This block (600 a year) houses and cools a 150 W arc lamp; measure in millimetres from the arc, x right, y rearward, z up. The lamp's carrier enters from the front and seats at y = -31 on M4 screws at x = ±23.5, z = 18, and 3 mm pins at z = 3.5; its 12 mm anode, above z = 45, carries 20 kV and needs 25 mm of air. Behind the seat the carrier is 26 mm wide and reaches y = 10, up to its ceramic roof over the block at z = 59. Light leaves 24° right of rearward through a face 36 from the arc, which carries a 28 mm lens spigot at z = 0, a 40 mm fan (holes 32 apart) at z = 36, a thermal switch (holes 24 apart, upright) at z = -47 and an M4 earth screw 16 left at z = -40, while M4 spacers support the block at z = -67.5, (x, y) = (-29.5, -25.5), (34, -22) and (-6, 36.5), and the door's seal, which runs from z = -52 to 58 and earths the door, presses at x = 36 to 41, y = -49.7.

The block must soak up heat low down and keep its distance high up. One aluminium section does most of that, so I extrude it, saw it 1 mm over its height of 125.5 mm and mill the seats.

The section is a 62 mm chimney with a 34 mm mouth for the lamp. Eight ribs, 2 mm thick, reach in to a radius of 19 mm and give their heat to the rising air. The front two narrow the lamp's way in to 28.7 mm, which clears the 26 mm carrier by at least 1.1 mm a side. Above z = 22 all eight ribs are bored away to 63 mm, which leaves 25.5 mm round the anode.

Round the light port the wall is solid in to the same 19 mm radius. The rear face is square to the beam, so lens, fan and switch all sit on one milled plane. The fan sucks through a 36 mm port near the top, centred 14 mm above the ends of the ribs.

A fin 5 mm thick runs forward as the land for the door's seal. It is flat from z = -50 to 53; the seal's ends lie over its rounded corners. The block is anodised black to take up stray light; seats, threads and fin stay bare.

The model, in CadQuery:

```python
"""Lamp block."""

from math import cos, radians, sin
import cadquery as cq

PITCH = {2: 0.4, 2.5: 0.45, 3: 0.5, 4: 0.7, 4.83: 0.794, 5: 0.8, 7: 0.75}
T = 1.5
FLOOR = 20
DECK = FLOOR + T
BENCH_T = 8
BENCH_TOP = DECK + BENCH_T
BEAM_Z = 107
ARC_FOOT = BENCH_TOP - BEAM_Z
SPREAD = 24
SEAT_Y = -31
EAR_X = 23.5
THUMB_Z = 18
PIN_Z = 3.5
PIN_BORE = 3
PIN_DEPTH = 7
BLOCK_TOP, FIN_X, FIN_Y, FIN_LOW = 58, (36, 41), -49.7, -55
CHIMNEY, ANODE_ROOM, MOUTH = 31, 63, 34  # 25 of air round the anode for the 20 kV that strikes the arc; the cathode stays near earth
RIB_R, RIB_T, RIB_PITCH, RIB_TOP, PORT_BOSS = 19, 2, 23, 22, 36  # the ribs take the arc's heat and end 26 from the anode
LAMP_LIFT, LAMP_BLOCK_SCREWS = 10, [(-29.5, -25.5), (34, -22), (-6, 36.5)]  # ceramic spacers keep the heat from the bench below
LAMP_FOOT = ARC_FOOT + LAMP_LIFT
PORT = 36
CUTOUT_Z = -47
BOND = (-16, -40)
LAMP_PORT = 20
BARREL_SEAT = (28, 5)
CUTOUT_SCREWS = (CUTOUT_Z - 12, CUTOUT_Z + 12)
LAMP_FAN_Z = 36
LAMP_FAN_PITCH = 32
FAN_PORT = (36, 11)
LAMP_FAN_SCREWS = [(i * LAMP_FAN_PITCH / 2, LAMP_FAN_Z + j * LAMP_FAN_PITCH / 2) for i in (-1, 1) for j in (-1, 1)]


def polar(radius, angle):
    return radius * cos(radians(angle)), radius * sin(radians(angle))


# The drilled faces; each normal points into the block, the way the drill goes
BEAM_X, BEAM_Y = polar(1, 90 - SPREAD)  # the lamp's beam
TOP_FACE = cq.Plane(origin=(0, 0, BLOCK_TOP), xDir=(1, 0, 0), normal=(0, 0, -1))
FOOT_FACE = cq.Plane(origin=(0, 0, LAMP_FOOT), xDir=(1, 0, 0), normal=(0, 0, 1))
SEAT_FACE = cq.Plane(origin=(0, SEAT_Y, 0), xDir=(-1, 0, 0), normal=(0, 1, 0))
PORT_FACE = cq.Plane(origin=(PORT * BEAM_X, PORT * BEAM_Y, 0), xDir=(BEAM_Y, -BEAM_X, 0), normal=(-BEAM_X, -BEAM_Y, 0))


def bore(body, d, depth, face, places):
    return body.cut(cq.Workplane(face).pushPoints(places).circle(d / 2).extrude(depth))


def tapped(body, d, depth, face, places):
    """A blind thread, with the tap drill three pitches deeper."""
    body = bore(body, d, depth, face, places)
    return bore(body, d - PITCH[d], depth + 3 * PITCH[d], face, places)


def lamp_block_section(height):
    left, right = ((x, (PORT - x * sin(radians(SPREAD))) / cos(radians(SPREAD))) for x in (-6, FIN_X[1]))
    foot = cq.Workplane(FOOT_FACE)
    section = (
        foot.polyline([(-35, SEAT_Y), (FIN_X[0], SEAT_Y), (FIN_X[0], FIN_Y), (FIN_X[1], FIN_Y), right, left, (-35, 16)])
        .close()
        .extrude(height)
        .edges("|Z")
        .filter(lambda e: e.Center().y > 5)
        .fillet(2)
    )
    section = section.cut(foot.circle(CHIMNEY).extrude(height))
    section = section.cut(foot.center(0, SEAT_Y / 2).rect(MOUTH, -SEAT_Y).extrude(height))
    rib = foot.center(0, CHIMNEY - 6).rect(RIB_T, 14).extrude(height)
    for count, side in ((5, 1), (3, -1)):
        for n in range(1, count + 1):
            section = section.union(rib.rotate((0, 0, 0), (0, 0, 1), side * (PORT_BOSS + n * RIB_PITCH) - SPREAD))
    boss = [(0, 0)] + [polar(CHIMNEY + 2, 90 - SPREAD + n * PORT_BOSS / 3) for n in (-3, -1, 1, 3)]
    section = section.union(foot.polyline(boss).close().extrude(height))
    return section.cut(foot.circle(RIB_R).extrude(height))


lamp_block = lamp_block_section(BLOCK_TOP - LAMP_FOOT)

# the fin is the land for the door's gasket
lamp_block = lamp_block.cut(
    cq.Workplane("XY", origin=(FIN_X[0], FIN_Y, LAMP_FOOT))
    .box(FIN_X[1] - FIN_X[0], SEAT_Y - FIN_Y, FIN_LOW - LAMP_FOOT, centered=False)
)
lamp_block = (
    lamp_block.edges("|X")
    .edges(cq.selectors.BoxSelector((FIN_X[0], FIN_Y - 1, FIN_LOW - 1), (FIN_X[1], SEAT_Y + 1, BLOCK_TOP + 1)))
    .fillet(5)
)

lamp_block = bore(lamp_block, ANODE_ROOM, BLOCK_TOP - RIB_TOP, TOP_FACE, [(0, 0)])
lamp_block = tapped(lamp_block, 4, 6.5, SEAT_FACE, [(x, THUMB_Z) for x in (-EAR_X, EAR_X)])
for d, depth in ((PIN_BORE, PIN_DEPTH), (PIN_BORE - 0.2, PIN_DEPTH + 1)):
    lamp_block = bore(lamp_block, d, depth, SEAT_FACE, [(x, PIN_Z) for x in (-EAR_X, EAR_X)])
lamp_block = tapped(lamp_block, 4, 10, FOOT_FACE, LAMP_BLOCK_SCREWS)
for (d, depth), z in ((BARREL_SEAT, 0), ((LAMP_PORT, PORT - RIB_R + 4), 0), (FAN_PORT, LAMP_FAN_Z)):
    lamp_block = bore(lamp_block, d, depth, PORT_FACE, [(0, z)])
lamp_block = tapped(lamp_block, 3, 6, PORT_FACE, [(0, z) for z in CUTOUT_SCREWS])
lamp_block = tapped(lamp_block, 3, FAN_PORT[1], PORT_FACE, LAMP_FAN_SCREWS)
lamp_block = tapped(lamp_block, 4, 8, PORT_FACE, [BOND])

result = lamp_block
```
